- One of two crossing arms of safety wire pliers: jaw, half of the cutter, half of the joint, and a handle that carries the twisting unit. 8,000 a year.
- Datum: pivot centre, mid-thickness. The jaw points forward.
- Other arm: a round lap of 9.2 mm radius in the upper half of an 11.5 mm thick head. Its jaw meets this one on the middle line, with teeth 28 to 39.5 mm ahead and a cutting edge 10.8 to 20.9 mm ahead, 0.3 mm below the top face.
- Rivet: 6.92 mm shank, flush 90° heads 10.5 mm across.
- Bracket: two 1.2 mm legs, 7 mm apart inside, 146 to 181 mm behind the pivot, reaching 16.5 mm from the tube's axis. That axis passes through the pivot and leans 1° toward this handle.
- Loads: 200 N squeeze, 142 mm behind the pivot; 445 N pull backward along the tube's axis, through the bracket.
- Stop the opening between 45° and 60°.
- Room: 2.5 mm from the middle line at the tip, 11 mm at the head, 25 mm at the handle.
- Oil and solvent.

The squeeze decides the material. At the neck, 200 N × 120 mm on 47 mm³ is about 510 MPa, so the arm is drop forged in 42CrMo4, quenched and tempered to yield at 750 MPa or more. The pull, 445 N × 15.4 mm on 38 mm³ just ahead of the bracket, makes only about 190 MPa with its direct tension. Forging also gives the tapering nose and a rounded 5.9 × 9.4 mm handle with 5° of draft. A 3 mm fillet leads the handle into the joint's boss.

The handle and the nose's crown stay as forged, but for the bracket's seats. The joint, the jaw's flank and underside, and all that meets the other arm are milled. The disc fills the lower half of the head, with 0.1 mm round the other arm's disc. Heel and shoulder meet their opposites at 54° and stop the opening.

The gripping face stands 0.08 mm behind the middle line, so that the cutting edges meet first. Ten blunt teeth, 0.3 mm deep, hold the wire. Behind them a window lets the strands out sideways.

Two rebates, 1.2 mm deep, take the bracket's legs flush and square to the tube. Welding leaves 42CrMo4 brittle beside the bead, so the arm is tempered again once the bracket is on. The jaw is hardened after that. Repeated full squeezes still need a life test.

The model, in CadQuery:

```python
"""Carrier arm."""

import cadquery as cq
from math import copysign, hypot, radians, tan

HEAD_T, JOINT_R, JOINT_PLAY, LAP_PLAY = 11.5, 9.2, 0.1, 0.03
JAW_FLANK = [(-39.5, 1.9), (-20, 7.4), (-5.1, 9.3)]  # tip, belly, heel
SHOULDER_X, SHOULDER_Y, SHOULDER_GAP = 4.7, 9.8, 0.3
CORNER_R = 1.3  # inside corners of the joint
WINDOW_FRONT, WINDOW_X, WINDOW_R = -28, -23, 2.1
TEETH, TOOTH_PITCH, TOOTH_DEPTH, RAKE = 10, 1, 0.3, 10  # blunt cross teeth
BITE_GAP = 0.08  # each gripping face stands back, so that the cutting edges meet first
EDGE_END, EDGE_DROP, BACK_BEVEL = -10.8, 0.3, 30  # side cutter
RECESS_DEPTH, RECESS_R = 3, 1.5  # under the cutter's 45 degree bevel, open downward
PIVOT_D = 7
RIVET_HEAD_D = 10.5
SKEW = 1  # degrees from the arms' middle line to the tube's axis, toward this handle
DRAFT, FACE_STOCK, FLANK_STOCK, BITE_STOCK, FORGE_R = 5, 1, 1.4, 2, 1.5
CRANK_X, CRANK_ANGLE = -12, 9  # the parting drops along the jaw
CROWN = [(-41, 1.3, -3.5, 0), (-37, 2.8, -0.4, 0), (-32, 4.4, 2.7, 0.05), (-27, 5.8, 4.8, 0.15),
         (-22, 7, 5.8, 0.33), (-17, 7.9, 6.4, 0.55), (CRANK_X, 8.6, 6.75, 0.85)]  # x, flank, height, squareness
BOSS = [(-11, 10), (-4, 11), (6, 11), (11, 2), (20, 2), (20, -2.6), (14, -6.7), (10, -11.3), (-5.5, -11.3), (-11, -4)]
HANDLE_W, HANDLE_H, HANDLE_R, HANDLE_END = 5.9, 9.4, 2.4, 189.5
KNEE, KNEE_R, HANDLE_ANGLE = (48, 14.2), 140, 2.2
KNEE_LAG, CROTCH, NECK, NECK_R, ROOT_X = 1.5, (14, -1.1), (18, 7.2), 25, 6
ROOT_R = 3  # forged fillet all round the handle, where it leaves the joint's boss
BRACKET_X = 146
BRACKET_L = 35
BRACKET_T = 1.2
BOX_W = 9.4
LEG_Y = 16.5
LEG_R = 2


def handle_y(x, off=0):
    """Distance of the straight part of a handle from the middle line; off is measured outward."""
    return KNEE[1] + (x - KNEE[0]) * tan(radians(HANDLE_ANGLE)) + off


def parting(x):
    return min(x - CRANK_X, 0) * tan(radians(CRANK_ANGLE))


def jaw_section(x, flank, top, square):
    """The forged jaw across X: four quarters about the parting, of which the crown runs from round (0) to square (1)."""
    mid, lean, edges = parting(x), tan(radians(DRAFT + 0.5)), []
    for wide, high, full in ((flank + FLANK_STOCK, top, square), (-BITE_STOCK, top, 0.5),
                             (-BITE_STOCK, -HEAD_T / 2 - FACE_STOCK, 0.7), (flank + FLANK_STOCK, -HEAD_T / 2 - FACE_STOCK, 1)):
        a, b, c = (v + (1 - v) * full * 0.95 for v in (0.31, 0.63, 0.88))
        poles = [cq.Vector(x, copysign(u * (abs(wide) - lean * v * abs(high - mid)), wide), mid + v * (high - mid))
                 for u, v in ((1, 0), (1, a), (c, b), (b, c), (a, 1), (0, 1))]
        edges.append(cq.Edge.makeBezier(poles[::-1 if len(edges) % 2 else 1]))
    return cq.Wire.assembleEdges(edges)


def drafted(outline, height, radius):
    """The upper half of a forged body: draft from the parting, with rounded edges."""
    return (
        cq.Workplane()
        .placeSketch(outline)
        .extrude(height / 2, taper=DRAFT)
        .faces(">Z")
        .edges()
        .fillet(radius)
    )


def forging():
    """Jaw, joint boss and handle as they leave the dies."""
    half, end = HANDLE_W / 2, HANDLE_W / 2 - 0.2
    boss_plan = cq.Sketch().polygon(BOSS[::-1] + BOSS[-1:]).vertices().fillet(FORGE_R + 0.7).reset()

    corners = [((ROOT_X, CROTCH[1]), end), ((ROOT_X, NECK[1]), end), (NECK, NECK_R),
               *[((x, handle_y(x, off)), r) for x, off, r in ((KNEE[0] - KNEE_LAG, half, KNEE_R), (HANDLE_END, half, end),
                                                              (HANDLE_END, -half, end), (KNEE[0] + KNEE_LAG, -half, KNEE_R))],
               (CROTCH, end)]
    points = [(x, -y) for (x, y), _ in corners]
    handle_plan = cq.Sketch().polygon(points + points[:1])
    for (x, y), (_, r) in zip(points, corners):
        handle_plan = handle_plan.vertices(cq.selectors.NearestToPointSelector((x, y, 0))).fillet(r).reset()

    boss = drafted(boss_plan, HEAD_T + 2 * FACE_STOCK, FORGE_R)
    handle = drafted(handle_plan, HANDLE_H, HANDLE_R)

    def at_root(edge):
        """Whether an edge lies where the handle leaves the boss."""
        middle = cq.Vertex.makeVertex(*edge.positionAt(0.5).toTuple())
        return max(boss.val().distance(middle), handle.val().distance(middle)) < 0.001

    sections = [jaw_section(*row) for row in CROWN]
    return (
        boss.union(handle)
        .edges()
        .filter(at_root)
        .fillet(ROOT_R)
        .mirror("XY", union=True)
        .union(cq.Solid.makeLoft(sections))
        .union(cq.Solid.extrudeLinear(sections[-1], [], cq.Vector(5, 0, 0)))
    )


def cheeks(z):
    """Plan of jaw and shoulder, with the lap's circle not yet cut; behind the shoulder it leaves the handle as forged."""
    tip, belly, heel = JAW_FLANK
    slant = WINDOW_R * 0.5 ** 0.5
    return (
        cq.Workplane(origin=(0, 0, z))
        .moveTo(*tip)
        .threePointArc(belly, heel)
        .lineTo(heel[0] / 2, heel[1] / 2)
        .lineTo(heel[0] / 2, 0)
        .lineTo(WINDOW_X + WINDOW_R, 0)
        .threePointArc((WINDOW_X + slant, slant), (WINDOW_X, WINDOW_R))
        .tangentArcPoint((WINDOW_FRONT, BITE_GAP), relative=False)
        .lineTo(tip[0], BITE_GAP)
        .close()
        .polyline([(SHOULDER_X / 2, -SHOULDER_GAP), (SHOULDER_X / 2, -SHOULDER_Y / 2), (SHOULDER_X, -SHOULDER_Y),
                   (CROTCH[0], -SHOULDER_Y), (KNEE[0], -30), (HANDLE_END + 1, -30), (HANDLE_END + 1, -SHOULDER_GAP)])
        .close()
    )


def round_corners(body):
    """Round the four corners where jaw and shoulder meet the joint's circle."""
    return (
        body.edges("|Z")
        .filter(lambda e: hypot(e.Center().x, e.Center().y) < JOINT_R + 2 * JOINT_PLAY)
        .fillet(CORNER_R)
    )


def lap():
    """What stands at full thickness: jaw and shoulder, clear of the other arm's disc."""
    clearance = cq.Workplane(origin=(0, 0, -HEAD_T / 2)).circle(JOINT_R + JOINT_PLAY).extrude(HEAD_T)
    return round_corners(cheeks(-HEAD_T / 2).extrude(HEAD_T).cut(clearance))


def disc(hand):
    """The half of the thickness in which the disc joins jaw and shoulder."""
    z, height = -hand * LAP_PLAY / 2, -hand * (HEAD_T / 2 - LAP_PLAY / 2)
    plate = (
        cq.Workplane(origin=(0, 0, z))
        .circle(JOINT_R)
        .extrude(height)
        .rotate((0, 0, 0), (0, 0, 1), -45)
    )
    return round_corners(plate.union(cheeks(z).extrude(height)))


def tooth_xs(hand):
    """The grooves of one jaw face the ridges of the other."""
    return [JAW_FLANK[0][0] + (k + 1 + hand / 4) * TOOTH_PITCH for k in range(TEETH)]


def make_arm(hand):
    """hand 1: this arm, jaw on +y, disc below. hand -1: mirror image of the other arm, jaw also on +y, disc above."""
    top, edge_z = HEAD_T / 2, HEAD_T / 2 - EDGE_DROP
    envelope = disc(hand).union(lap())
    rivet_side = cq.Workplane(cq.Plane(origin=(0, 0, -hand * top), xDir=(1, 0, 0), normal=(0, 0, -hand)))
    body = (
        forging()
        .intersect(envelope)
        .copyWorkplane(rivet_side)
        .pushPoints([(0, 0)])
        .cskHole(PIVOT_D, RIVET_HEAD_D, 90, depth=HEAD_T)
    )

    groove = (
        cq.Workplane()
        .box(TOOTH_PITCH, TOOTH_PITCH, 2 * HEAD_T)
        .translate((-TOOTH_PITCH / 2, -TOOTH_PITCH / 2, 0))
        .rotate((0, 0, 0), (0, 0, 1), 45 - RAKE)
    )
    for x in tooth_xs(hand):
        body = body.cut(groove.translate((x, BITE_GAP + TOOTH_DEPTH, 0)))

    recess = (
        cq.Workplane("YZ", origin=(WINDOW_X, 0, 0))
        .polyline([(-1, edge_z + 1), (-1, -HEAD_T), (RECESS_DEPTH, -HEAD_T), (RECESS_DEPTH, edge_z - RECESS_DEPTH)])
        .close()
        .extrude(EDGE_END - WINDOW_X)
        .edges("|X")
        .edges(">Y")
        .edges(">Z")
        .fillet(RECESS_R)
    )
    bevel = (
        cq.Workplane("YZ", origin=(WINDOW_X, 0, 0))
        .polyline([(0, edge_z), (EDGE_DROP / tan(radians(BACK_BEVEL)), top), (0, top)])
        .close()
        .extrude(EDGE_END - WINDOW_X)
    )
    return body.cut(recess).cut(bevel)


def rebate(side):
    """Seat of a leg of the bracket on the carrier handle, square to the tube."""
    return (
        cq.Workplane()
        .box(BRACKET_L + 0.2, LEG_Y + 0.2, HANDLE_H)
        .edges("|Z")
        .fillet(LEG_R + 0.1)
        .translate((BRACKET_X + BRACKET_L / 2, -LEG_Y / 2, side * (BOX_W / 2 - BRACKET_T + HANDLE_H / 2)))
        .rotate((0, 0, 0), (0, 0, 1), -SKEW)
    )


arm = make_arm(1)
for side in (1, -1):
    arm = arm.cut(rebate(side))

result = arm
```
